- Holds a lift actuator in line with a pulley shaft and encloses the coupling.
- Datum: shaft axis; z runs outward from the pulley block's side face.
- Block: bearing seat Ø19, outer ring 1 mm below the face; the part must retain it. M4 threads at three corners of a 28 mm square about the axis; none at the lower front.
- Shaft Ø10 ends at z = 20. Coupling Ø25, z 10 to 40, set screws at z = 15 and 35, tightened in place.
- Actuator: Ø80, z 64 to 109, six M3 × 50 screws on Ø73 from its outer end. Its output carries a Ø34 flange, z 58 to 63.
- A foot flange stands 2 mm proud of the block's face, 23 mm below the axis.
- Room: counter 76 below the axis; a carriage comes down to 34 above it as far as z = 22.
- Torque 5.3 N m peak; splashes.
- 40 a year.

The shape is a stepped tube with two plugged key holes in its side and hidden screw wells. Printed in PA12 powder it is one piece, with no mould for 40 a year.

The neck is Ø52, so it passes under the carriage; then it flares to a Ø92 barrel around the actuator. A Ø18.7 spigot, 1 mm long, retains the bearing. Three M4 screws stand on a floor 8 thick, 19.8 mm from the axis, and their heads are reached through Ø8 wells. With the fourth corner empty, their common centre lies 6.6 mm off the axis; two screws stand 20.9 mm from it and the third 13.2 mm. At the peak each of the two takes 5.3 × 0.0209 / (2 × 0.0209² + 0.0132²) = 106 N.

The neck's Ø30 bore clears the coupling by 2.5 mm and widens to Ø40 for the output flange. Two Ø8 holes in its side, one over each set screw, let the key in; the coupling is turned until its screws face them before the actuator goes in. An open window over both screws, 18 by 32.5 mm, would let splashes and a finger reach the turning coupling. An Ø8 hole is too small for an adult's finger, and a push-in rubber plug shuts each one against splashes. The plug's head lies on a flat seat Ø12, 25 mm from the axis; 8 mm deep, the plug stays 4.5 mm clear of the coupling. The actuator screws run into six threaded inserts. A small flat clears the foot's flange.

Five grooves leave 3.7 mm of barrel wall. Nylon holds heat, so the actuator's temperature must be tested.

The model, in FreeCAD:

```python
"""Motor housing."""

import math
import FreeCAD as App
import Part
from FreeCAD import Vector

CLEAR = {3: 3.4, 4: 4.5}
COUNTERBORE = {4: 8}
INSERT_LENGTH = 5
PRINT_GAP = 0.3
FOOT_X = (-22, 30)
FOOT_Z = (45, 53)
COLUMN = 40
LIFT_AXIS_Z = 76
FACE_SCREWS = [(14, 14), (14, -14), (-14, 14)]  # in both sides of the drive block, from the pulley's axis
SHAFT_BEARING = (10, 19, 5)
SHAFT_SPIGOT = SHAFT_BEARING[1] - PRINT_GAP
NECK_D, NECK_L, NECK_FLARE, BARREL_D, BARREL_Z = 52, 26, (62, 40), 92, (58, 112)
RIBS, RIB_FIRST, RIB_PITCH, RIB_GROOVE = 5, 74, 8, (3.5, 2)
KEY_PORTS, KEY_PORT_D, PLUG_SEAT = [(0, 15), (0, 35)], 8, (12, 25)  # over the coupling's set screws; diameter of the seat for a rubber plug's head, and its distance from the axis
SCALLOP_ANGLE, SCALLOP_D, SCALLOP_DEPTH = 50, 16, 2.5  # along the barrel, from the flare to the first groove
RIM_HOLES, RIM_HOLE = (-68, -78), (2, 3)  # their angles; diameter and depth
NECK_BORE, NECK_FLOOR, HUB_ROOM = 30, 8, (40, 52)
ACTUATOR_D = 80
ACTUATOR_Z = (64, 109)
ACTUATOR_CIRCLE = 73

X, Z = Vector(1, 0, 0), Vector(0, 0, 1)


def ring_of(circle, count, start=0):
    turns = [math.radians(start + 360 * k / count) for k in range(count)]
    return [(circle / 2 * math.cos(t), circle / 2 * math.sin(t)) for t in turns]


def right(level, points):
    return [Vector(level, y, z) for y, z in points]


def up(level, points):
    return [Vector(x, y, level) for x, y in points]


def block(x, y, z):
    return Part.makeBox(x[1] - x[0], y[1] - y[0], z[1] - z[0], Vector(x[0], y[0], z[0]))


def drill(shape, places, d, depth, out=Z):
    for place in places:
        shape = shape.cut(Part.makeCylinder(d / 2, depth, place, out * -1))
    return shape


def clear(shape, places, size, depth, sunk=0):
    shape = drill(shape, places, CLEAR[size], depth)
    if sunk:
        shape = drill(shape, places, COUNTERBORE[size], sunk)
    return shape


def insert_holes(shape, places, size, depth=INSERT_LENGTH + 1.5):
    return drill(shape, places, size + 1, depth)


NECK_SCREWS = [(-u, v) for u, v in FACE_SCREWS]
ACTUATOR_SCREWS = ring_of(ACTUATOR_CIRCLE, 6, 30)

bore, spigot = ACTUATOR_D + 2 * PRINT_GAP, SHAFT_SPIGOT

# half section, as diameters and heights
neck = [(spigot, -1), (spigot, 0), (NECK_D, 0), (NECK_D, NECK_L)]
grooves = []
for k in range(RIBS):
    middle = RIB_FIRST + RIB_PITCH * k
    low, high = middle - RIB_GROOVE[0] / 2, middle + RIB_GROOVE[0] / 2
    floor = BARREL_D - 2 * RIB_GROOVE[1]
    grooves += [(BARREL_D, low), (floor, low), (floor, high), (BARREL_D, high)]
rest = [NECK_FLARE, (BARREL_D, BARREL_Z[0]), *grooves, (BARREL_D, BARREL_Z[1] - 1), (BARREL_D - 2, BARREL_Z[1]), (bore, BARREL_Z[1]), (bore, ACTUATOR_Z[0]), (HUB_ROOM[0], ACTUATOR_Z[0]),
        HUB_ROOM, (NECK_BORE, HUB_ROOM[1] - 5), (NECK_BORE, NECK_FLOOR), (spigot - 3, NECK_FLOOR), (spigot - 3, -1), (spigot, -1)]
neck = [Vector(d / 2, 0, z) for d, z in neck]
rest = [Vector(d / 2, 0, z) for d, z in rest]

# the flare leaves the neck tangentially
run, rise = rest[0].x - neck[-1].x, rest[0].z - neck[-1].z
flare_r = (run ** 2 + rise ** 2) / (2 * run)
half = math.atan2(rise, flare_r - run) / 2
middle = neck[-1] + Vector(flare_r * (1 - math.cos(half)), 0, flare_r * math.sin(half))
flare = Part.Arc(neck[-1], middle, rest[0]).toShape()

profile = Part.Wire(Part.makePolygon(neck).Edges + [flare] + Part.makePolygon(rest).Edges)
housing = Part.Face(profile).revolve(Vector(0, 0, 0), Z, 360)

housing = drill(housing, right(BARREL_D / 2, KEY_PORTS), KEY_PORT_D, BARREL_D / 2, X)
housing = drill(housing, right(BARREL_D / 2, KEY_PORTS), PLUG_SEAT[0], BARREL_D / 2 - PLUG_SEAT[1], X)
scallop = up(RIB_FIRST, ring_of(BARREL_D + SCALLOP_D - 2 * SCALLOP_DEPTH, 1, SCALLOP_ANGLE))
housing = drill(housing, scallop, SCALLOP_D, RIB_FIRST - NECK_FLARE[1])
housing = drill(housing, up(BARREL_Z[1], [ring_of((BARREL_D + bore) / 2 - 1, 1, angle)[0] for angle in RIM_HOLES]), *RIM_HOLE)
housing = housing.cut(block((-NECK_D / 2, NECK_D / 2), (-NECK_D, FOOT_Z[1] + PRINT_GAP - LIFT_AXIS_Z), (0, PRINT_GAP - FOOT_X[0] - COLUMN / 2)))  # clears the foot's flange
housing = clear(housing, up(ACTUATOR_Z[0], NECK_SCREWS), 4, ACTUATOR_Z[0], sunk=ACTUATOR_Z[0] - NECK_FLOOR)
housing = insert_holes(housing, up(ACTUATOR_Z[0], ACTUATOR_SCREWS), 3)
housing = clear(housing, up(ACTUATOR_Z[0], ACTUATOR_SCREWS), 3, ACTUATOR_Z[0] - NECK_FLARE[1])

result = housing.removeSplitter()
Part.show(result)
```
